- Hangs one corner of a spraying drone's tank from a landing leg.
- Datum: where the tank's bolt, an upright M5, meets the top of a level ledge on the tank.
- The leg is a 20 mm tube with a 1 mm wall, which can't be drilled. Its axis passes 40.2 mm outboard of the datum at a height of 8.9 mm, and leans inboard by 19.5 degrees as it rises.
- The bolt is driven from below. Its lock nut, 8 mm across flats, is on top, where no spanner reaches.
- Tank with its pump, liquid and packs: 40 N a corner, or 120 N in a hard landing.
- Wet with spray chemicals.
- 8,000 a year.

A ring grips the leg and a level tab reaches in to the bolt. The 19.5 degrees between them would be awkward to machine but cost nothing in a mould, so it is PA6-GF30. A slide along the leg's axis forms the bore.

The ring is 16 mm high with a 3 mm wall. It is slit on the outboard side, away from the tank, and closed by an M3 screw.

The tab is 15 mm wide and 5 mm thick. From the bolt to the ring is about 28 mm, so 120 N gives 3.4 N m and 54 MPa in the plain tab. A rib on top, rising toward the ring, brings that down.

The tab keeps that section right up to the ring. It runs on to 34 mm from the bolt, so that its full width ends inside the ring's wall, and the bore is cut after it. Ending square at 30 mm, it would meet the round ring over only 6 mm of its width at the underside and 14 mm on top, which without the rib means about 90 MPa. The rib runs to 29 mm, as at 27 mm its foot would stop 0.8 mm short of the ring.

Two ridges stand 8.3 mm apart beside the bolt's hole. They hold the nut by its flats, so one key from below is enough.

CAD program (CadQuery, mm):

```python
"""Tank tab. The origin is on the leg's axis at the middle of the ring, with z up the leg and y outboard; TAB_SEAT is the datum at the bolt, with z upright."""

import cadquery as cq

M3_CLEAR = 3.4
M5_CLEAR = 5.5
GEAR_D = 20
SKID_Y = 262
FOAM_D = 38
LEG_LEAN = 19.5
RING_R = 13
RING_H = 16
EAR_Y = 16
EAR_HALF = 5.5
SLIT = 1.5
TAB_STATION = 194
LEDGE_Z = 193
TAB_Y = 157
TAB_T = 5

UP = (0, 0, 1)
AHEAD = (1, 0, 0)


def spot(frame, x=0, y=0, z=0):
    return tuple(round(v, 3) for v in (frame * cq.Location((x, y, z))).toTuple()[0])


def way(frame, along=UP):
    start, end = frame.toTuple()[0], (frame * cq.Location(along)).toTuple()[0]
    return tuple(round(b - a, 6) for a, b in zip(start, end))


def ring_bore():
    """The bore and the slit of a ring that clamps a leg."""
    bore = cq.Workplane("XY").circle(GEAR_D / 2).extrude(RING_H, both=True)
    slit = cq.Workplane("XY").box(SLIT, EAR_Y + 6, RING_H, centered=(True, False, True))
    return bore.union(slit)


def leg_ring():
    clamp = cq.Workplane("XY").cylinder(RING_H, RING_R).edges("%CIRCLE").chamfer(1)
    ear = (
        cq.Workplane("YZ")
        .center(EAR_Y / 2 + 5, 0)
        .rect(EAR_Y, 12)
        .extrude(EAR_HALF, both=True)
        .edges("|X")
        .fillet(4)
    )
    screw = cq.Workplane("YZ").center(EAR_Y, 0).circle(M3_CLEAR / 2).extrude(EAR_HALF, both=True)
    return clamp.union(ear).cut(screw)


TAB_SEAT = (
    cq.Location((0, 0, -TAB_STATION))
    * cq.Location((0, 0, 0), (1, 0, 0), -LEG_LEAN)
    * cq.Location((0, TAB_Y - SKID_Y, LEDGE_Z - FOAM_D / 2))
)
NUTS = {3: (5.5, 2.4, 4), 4: (7, 3.2, 5), 5: (8, 4.7, 6.2)}  # ISO 10511: flats, hexagon's height, height
drilled = True

half, flat = 7.5, NUTS[5][0] / 2 + 0.15
channel = [(flat + 3, TAB_T), (flat + 3, TAB_T + 3), (flat, TAB_T + 3), (flat, TAB_T), (-flat, TAB_T), (-flat, TAB_T + 3)]  # keeps the nut from turning
# tab and rib run on into the ring's wall, and the bore trims them
plate = (
    cq.Workplane("YZ")
    .polyline([(-7, 0), (34, 0), (34, TAB_T), *channel, (-7, TAB_T + 3)])
    .close()
    .extrude(half, both=True)
)
rib = (
    cq.Workplane("YZ")
    .polyline([(6, TAB_T - 1), (29, TAB_T - 1), (29, TAB_T + 7), (23, TAB_T + 6)])
    .close()
    .extrude(1.5, both=True)
)
plate = plate.union(rib)

tab = leg_ring().union(cq.Workplane(obj=plate.val().moved(TAB_SEAT))).cut(ring_bore())
if drilled:
    seat = cq.Plane(origin=spot(TAB_SEAT), xDir=AHEAD, normal=way(TAB_SEAT))
    tab = tab.cut(cq.Workplane(seat).circle(M5_CLEAR / 2).extrude(TAB_T))

result = tab
```
